Inside the two largest joints of a robot arm, one part must hold the motor's stator true to the reducer and carry what lies behind it. Heights are from the rear face of the reducer's flange, and angles from one of its screws, counter-clockwise seen from behind. The reducer's body is 140 mm in diameter and 40 mm long; its twelve M6 screws on a 158 mm circle also clamp this part to the housing, and pass 750 N m at peak. A 4 mm pin on the same circle, at 15 degrees, runs from the reducer's flange through this part into the housing. The stator is 130 mm across, with its core from 48.5 to 78.5 and windings 6.5 mm beyond each end; the air gap is 0.6 mm. A 42 x 7 mm bearing ring at 86 must slide on a wave washer, 2 mm high as fitted, with a 0.2 mm shim behind it. A 6 N m brake (three M3 on 76 mm, the first at 30 degrees) and an encoder carrier (87 mm pilot, three M3 on 98 mm, at 135, 175 and 325 degrees) mount at the back, about 97. The motor's plug, up to 21.5 mm wide, passes rearward at 60 degrees. The housing's bore is 146 mm behind a ledge at 6; ahead of the ledge it is 170.6 mm, round the reducer's 170 mm flange. Yearly need: 120.

With an air gap of only 0.6 mm, everything hangs on concentricity. I turn the part from 6061-T6 and bore the reducer, stator and bearing seats in one chucking.

It is a cup with a 6 mm flange under the reducer's screws. The 750 N m passes by friction: 750 / 0.079 / 12 / 0.15 = 5.3 kN of clamping a screw, which a strong M6 gives. A pin sets the angle through a slot 2 mm longer than wide, so the 140 mm bore alone does the centring.

The wall is 3 mm round the reducer and 4 mm round the stator, which is bonded in. Outside, 0.14 mm of play in the housing keeps the housing from pulling the cup out of line.

The back wall is 10 mm thick. It holds the sliding bearing seat, with a lip 3 mm wide behind the washer, and the threads for brake and carrier. A 24 mm notch lets the motor's plug through.

CAD program (CadQuery, mm):

```python
"""Cartridge 40. z = 0 is the housing's mouth, 26 mm ahead of the rear face of the reducer's flange, and z points rearward."""

import math
import cadquery as cq


def polar(r, angle, z=0):
    return (r * math.cos(math.radians(angle)), r * math.sin(math.radians(angle)), z)


PIN_FLOAT = 2  # by which a locating slot is longer than wide
PLAY, RUNNING, BOND, TIGHT = 0.14, 0.04, 0.06, 0.02  # on the diameter of a cartridge, a spigot or plain bearing, a bonded seat and a pressed one
OUTPUT_PROUD, BACK_WALL, BEARING_W = 4, 10, 7
BEARING_PROUD, BEARING_LIP, SHIM_T = 1, 3, 0.2  # the rear bearing's outer ring floats 0.5 each way on a wave washer
DOWEL_ANGLE = 15
CORE_PIN_D = 4
CARRIER_STEP = 1.5
CARRIER_THREAD = 5
CARRIER_ANGLES = (135, 175, 325)
PHASE_ANGLE = 60
GEAR_D, GEAR_PCD, GEAR_N, GEAR_BODY, GEAR_DEPTH, GEAR_OUT_Z = 170, 158, 12, 140, 40, 30
MOTOR_D, MOTOR_STACK, MOTOR_ENDS, MOTOR_CLEAR, MOTOR_LEAD_R = 130, 30, 6.5, 2, 55
BRAKE_PCD = 76
TAIL_BEARING, TAIL_NOTCH, TAIL_PILOT, TAIL_POST_PCD = 42, 24, 87, 98
WASHER_FITTED = 2
CUP_FLANGE, CUP_WALL = 6, 3

# levels above the housing's mouth
seat = GEAR_OUT_Z - OUTPUT_PROUD
ledge = seat + CUP_FLANGE
stack_z = seat + GEAR_DEPTH + MOTOR_CLEAR + MOTOR_ENDS
stack_end = stack_z + MOTOR_STACK
bearing_z = stack_end + MOTOR_ENDS + 2
race_z = bearing_z - BEARING_PROUD
shim_z = race_z + BEARING_W + WASHER_FITTED
back = bearing_z + BACK_WALL

M3, M3_PITCH = 3, 0.5  # ISO 261
M6_CLEAR = 6.6  # ISO 273


def turned(corners):
    """A half section (radius, z) revolved about z."""
    return cq.Workplane("XZ").polyline(corners).close().revolve(360, (0, 0, 0), (0, 1, 0))


def tapped(m, pitch, depth):
    """Blind tapped hole: the thread, then the tap drill three pitches deeper and its point."""
    core, floor = (m - pitch) / 2, -depth - 3 * pitch
    point = floor - core * math.tan(math.radians(31))
    return turned([(0, 0.5), (m / 2, 0.5), (m / 2, -depth), (core, -depth), (core, floor), (0, point)])


def cartridge_section():
    body, stator, bearing, step = GEAR_BODY / 2, (MOTOR_D + BOND) / 2, (TAIL_BEARING + RUNNING) / 2, seat + GEAR_DEPTH + 0.5
    sleeve, can, pilot = body + CUP_WALL - PLAY / 2, MOTOR_D / 2 + 4, (TAIL_PILOT - RUNNING) / 2
    return [(body + 0.5, seat), (GEAR_D / 2, seat), (GEAR_D / 2, ledge), (sleeve, ledge), (sleeve, step + 3), (sleeve - 1, step + 4), (can, step + 4),
            (can, back - CARRIER_STEP), (pilot, back - CARRIER_STEP), (pilot, back - 0.3), (pilot - 0.3, back),
            (bearing - BEARING_LIP, back), (bearing - BEARING_LIP, shim_z + SHIM_T), (bearing, shim_z + SHIM_T),
            (bearing, bearing_z + 0.5), (bearing + 0.5, bearing_z), (stator - 1.5, bearing_z), (stator - 1.5, stack_end), (stator, stack_end),
            (stator, step + 1), (stator + 1, step), (body, step), (body, seat + 0.5)]


def lead_notch():
    """Lets the motor's plug through."""
    near, far = MOTOR_LEAD_R - 6, MOTOR_D / 2 + 12
    return (
        cq.Workplane("XY", origin=(near, 0, back - BACK_WALL - 1))
        .box(far - near, TAIL_NOTCH, BACK_WALL + 1, centered=(False, True, False))
        .edges("|Z and <X")
        .fillet(3.5)
        .rotate((0, 0, 0), (0, 0, 1), PHASE_ANGLE)
    )


flange_holes = (
    cq.Workplane("XY", origin=(0, 0, seat))
    .polarArray(GEAR_PCD / 2, 0, 360, GEAR_N)
    .circle(M6_CLEAR / 2)
    .extrude(CUP_FLANGE)
)

# A slot that points at the origin: its flanks clock a piece on a pin, whose distance is left free.
pin_slot = (
    cq.Workplane("XY", origin=polar(GEAR_PCD / 2, DOWEL_ANGLE, seat))
    .slot2D(PIN_FLOAT + CORE_PIN_D + TIGHT, CORE_PIN_D + TIGHT, DOWEL_ANGLE)
    .extrude(CUP_FLANGE)
)

brake_holes = (
    cq.Workplane("XY", origin=(0, 0, bearing_z))
    .polarArray(BRAKE_PCD / 2, 30, 360, 3)
    .circle(M3 / 2)
    .extrude(BACK_WALL)
)

cup = turned(cartridge_section()).cut(flange_holes).cut(pin_slot).cut(brake_holes)

post_hole = tapped(M3, M3_PITCH, CARRIER_THREAD + 1)
for angle in CARRIER_ANGLES:
    cup = cup.cut(post_hole.translate(polar(TAIL_POST_PCD / 2, angle, back - CARRIER_STEP)))

result = cup.cut(lead_notch())
```
